A camera mast on a field robot needs a stay against nodding. The stay leans 27° from the vertical and runs from a fork at the front of the deck to a block on the mast's head. Both hold it in beds 10.2 mm wide: an M3 bolt crosses the lower one, a 2.9 mm screw the upper, parallel to it and 581 mm further along. The lower bed goes on for 15 mm below its bolt; the upper pocket ends 11 mm beyond its screw. A push of 15 N at the mast's head puts 33 N along the stay, in either direction. It stands in the open among maize leaves. Two are needed each year.

As a strut the stay must not buckle. A 10 x 1 mm tube of 6063-T6 has a second moment of 290 mm⁴, so over 581 mm it buckles at π² × 69,000 × 290 / 581² = 585 N, far above 33 N. A solid 10 mm rod would be nearly three times as heavy, high up on a robot that tips easily.

The tube fits the 10.2 mm beds as it comes, with no ends to flatten or weld. It is sawn to 605 mm: 14 mm below the lower hole, 10 mm above the upper, which leaves 1 mm at the end of the pocket and 1 mm above the floor of the lower bed. With 15 mm below its hole the lower end would stand on that floor, and a tube cut half a millimetre long there would keep the bolt out. The holes are 581 mm apart.

Both holes are 3.2 mm and go straight across, so bolt and screw load both walls. They are drilled in one jig, because their distance and their common direction decide whether the mast stands upright. The tube is polished, so that leaves slide past it. The burrs of saw and drill are taken off its ends and holes, because the beds leave only 0.1 mm on each side.

CAD program (CadQuery, mm):

```python
"""Brace."""

import cadquery as cq

M3_CLEAR = 3.4
BRACE_D = 10
BRACE_WALL = 1
BRACE_L = 605
BRACE_GAP = 1  # from the floor of the lower bed, z = 0, to the tube's end; the holes are measured from that floor too
BRACE_BOLT_AT = 15
BRACE_SCREW_AT = 596

cross_holes = (
    cq.Workplane("YZ")
    .pushPoints([(0, BRACE_BOLT_AT), (0, BRACE_SCREW_AT)])
    .circle((M3_CLEAR - 0.2) / 2)
    .extrude(BRACE_D, both=True)
)

brace = (
    cq.Workplane("XY", origin=(0, 0, BRACE_GAP))
    .circle(BRACE_D / 2)
    .circle(BRACE_D / 2 - BRACE_WALL)
    .extrude(BRACE_L)
    .cut(cross_holes)
)

result = brace
```
